- The magnetic core of a two-pole induction rotor: it leads the field between the bars of a copper cage and passes the torque, 1.6 Nm, to the shaft.
- Shaft seat: 26.04 mm, ground, with no keyway.
- Cage: 17 straight copper bars, 4 mm in diameter, centred 19 mm from the axis. End rings of 44 mm lie against both faces, and the bars are brazed to them.
- Stator: 45 mm bore, 70 mm long, level with this part. The finished rotor is pushed through that bore at assembly and must never touch it.
- Speed: 25,000 rpm. Over 70 mm of its length, each bar then presses outward with 0.0079 kg x 0.019 m x 2618² = 1.0 kN.
- The field moves past the rotor at only about 10 Hz (estimated).
- 200 a year. No press dies will be made.

The field must pass easily and the bars must stay in at speed. The core is a 70 mm stack of M270-35A sheets, laser cut because there is no die, then joined and ground in bore and outside. At about 10 Hz of slip, 0.35 mm sheet is thin enough to keep eddy currents low.

Ground to 44.4 mm, the core leaves a 0.3 mm air gap all round. The 26.00 mm bore is 0.04 mm tight on the shaft and carries the torque without a key.

The bar holes are 4.2 mm, so bars slide through the stacked sheets. They are centred at 18.9 mm instead of 19, which puts each bar against the outer side of its hole from the start. It cannot shift outward at speed and upset the balance.

A 1 mm slit opens each hole to the air gap, so the field is not short-circuited over the bar. The lips beside it are 1.25 mm thick at their thinnest and hold the bar's 1.0 kN along the full 70 mm.

The model, in CadQuery:

```python
"""Rotor core."""

import cadquery as cq

CORE_L = 70
STATOR_BORE = 45
AIR_GAP = 0.3
ROTOR_D = STATOR_BORE - 2 * AIR_GAP
ROTOR_BORE = 26
BARS = 17
BAR_D = 4
BAR_SLOT = 4.2
BAR_R = 19
BAR_SLIT = 1
stock = 0

bar_pos_r = BAR_R - (BAR_SLOT - BAR_D) / 2  # the bars lie against the lips that carry them at speed

core = (
    cq.Workplane("XY")
    .circle(ROTOR_D / 2 + stock)
    .circle(ROTOR_BORE / 2 - stock)
    .extrude(CORE_L)
)

slots = (
    cq.Workplane("XY")
    .polarArray(bar_pos_r, 0, 360, BARS)
    .circle(BAR_SLOT / 2)
    .extrude(CORE_L)
)

slits = (
    cq.Workplane("XY")
    .polarArray(bar_pos_r, 0, 360, BARS)
    .rect(BAR_D, BAR_SLIT, centered=(False, True))
    .extrude(CORE_L)
)

result = core.cut(slots).cut(slits)
```
